- When a 5.2 kg robot falls sideways, this bumper at the top of its arm should land first. Expect about 600 N on turf.
- Datum: the arm's middle at shoulder height; x outward, y across the arm, z up.
- It sits between two arm plates whose inner faces are at y = ±25. Both are drilled 2.7 mm at x = -8.5, z = 2, -12, -25 and -39, and at x = 2, z = -12, -25 and -39. Use as many as needed.
- The plates' upper edge slopes from x = -2, z = 15 to x = 14, z = -4.
- Lower down, the elbow's screw heads stand out to x = 27.4.
- A 3 mm lead comes from the torso, passes between the plates and leaves downward near x = 0, y = 13.5 on the left arm, and y = -13.5 on the right.
- Keep above z = -70 and outside x = -25.
- Both arms use the same piece: 12 a year.

The guard has to be the robot's widest point, so its nose reaches x = 33, 5.6 mm beyond the elbow's screws. That isn't enough while the arms hang: the robot tips over the edge of its foot, at x = -17.5, and the screws at the fist land first, with the nose still about 50 mm above the turf. No guard of sensible size mends that, so the robot's programmer is asked to have it swing both arms forward, level or higher, as soon as it starts to fall; then the nose lands first. Sloping facets and a hollow with overhangs suit powder printing, which needs no support. PA12 is tough but fairly hard, so it spreads a blow more than it cushions it.

In plan it is a wedge with 7 mm side walls against the arm plates. It is hollow below, under a roof at least 3 mm thick at the eaves, and open toward the torso. The lead runs through that hollow, and loose powder leaves the same way. Three facets continue the slope of the plates down to the nose.

Three M2.5 screws on each side share 600 N, 100 N each on average. A blow at the nose's middle passes 7.3 mm below the middle of their pattern, so the lowest pair takes 143 N each; a blow at the nose's lower end makes that 285 N. On 2.5 x 4 mm of nylon this is 29 MPa, and PA12 yields at about 45 MPa, so they hold. The screws end in lock nuts, sunk 3 mm into the inner faces of the walls. That leaves 4 mm of nylon clamped between nut and plate, and no thread in the plastic.

CAD program (CadQuery, mm):

```python
"""Shoulder guard. A faceted bumper between the arm plates, open below and toward the torso."""

import math

import cadquery as cq

BOTH = (1, -1)
CLEAR = {2: 2.2, 2.5: 2.7, 3: 3.2, 4: 4.3}  # clearance hole by thread
FORK_PLAY = 0.1
SADDLE_REACH = 25  # from the arm's middle to each plate's inner face
BLOCK_H = 30
ARM_SLOPE = ((-2, BLOCK_H / 2), (14, -4))
GUARD_SCREWS = [(-8.5, 2), (-8.5, -39), (2, -25)]
GUARD_BACK, GUARD_APEX, GUARD_BOTTOM, GUARD_WALL = -13, 33, -52, 7
GUARD_OPENING = (1, 8, 8)  # where its bevels begin and end, and half the flat between them
GUARD_NOSE, GUARD_ROOF = 5, 3
NUT_POCKET = (5.3, 3)  # across flats and deep: each guard screw passes through the wall into a lock nut


def guard_facets():
    """The three slopes of a guard's top, as planes through its apex."""
    (crest, top), (side, eave), half = *ARM_SLOPE, SADDLE_REACH - FORK_PLAY / 2
    apex = cq.Vector(GUARD_APEX, 0, eave)
    edges = [((crest, -half, top), (crest, half, top))] + [((crest, s * half, top), (side, s * half, eave)) for s in BOTH]
    normals = [(cq.Vector(*a) - apex).cross(cq.Vector(*b) - apex) for a, b in edges]
    return [cq.Plane(origin=apex, normal=normal if normal.z > 0 else normal * -1) for normal in normals]


(crest, top), (side, eave), half = *ARM_SLOPE, SADDLE_REACH - FORK_PLAY / 2
room, (mouth, throat, flat) = half - GUARD_WALL, GUARD_OPENING
bevels = [(mouth, -room), (throat, -flat), (throat, flat), (mouth, room)]
hollow = [(side, -room), (GUARD_APEX - GUARD_NOSE, 0), (side, room)]

guard = (
    cq.Workplane("XY", origin=(0, 0, GUARD_BOTTOM))
    .polyline([
        (GUARD_BACK, -half), (side, -half), (GUARD_APEX, 0), (side, half), (GUARD_BACK, half),
        (GUARD_BACK, room), *bevels[::-1], (GUARD_BACK, -room),
    ])
    .close()
    .extrude(top - GUARD_BOTTOM)
)

# the bumper is hollow below
guard = guard.cut(
    cq.Workplane("XY", origin=(0, 0, GUARD_BOTTOM))
    .polyline([(GUARD_BACK, -room), *hollow, (GUARD_BACK, room)])
    .close()
    .extrude(eave - GUARD_BOTTOM - GUARD_ROOF)
)

for facet in guard_facets():
    guard = guard.cut(cq.Workplane(facet).rect(200, 200).extrude(100))

guard = guard.cut(
    cq.Workplane("XZ").pushPoints(GUARD_SCREWS).circle(CLEAR[2.5] / 2).extrude(half, both=True)
)
for s in BOTH:
    guard = guard.cut(
        cq.Workplane("XZ")
        .workplane(offset=s * room)
        .pushPoints(GUARD_SCREWS)
        .polygon(6, NUT_POCKET[0] / math.cos(math.pi / 6))
        .extrude(s * NUT_POCKET[1])
    )

result = guard
```
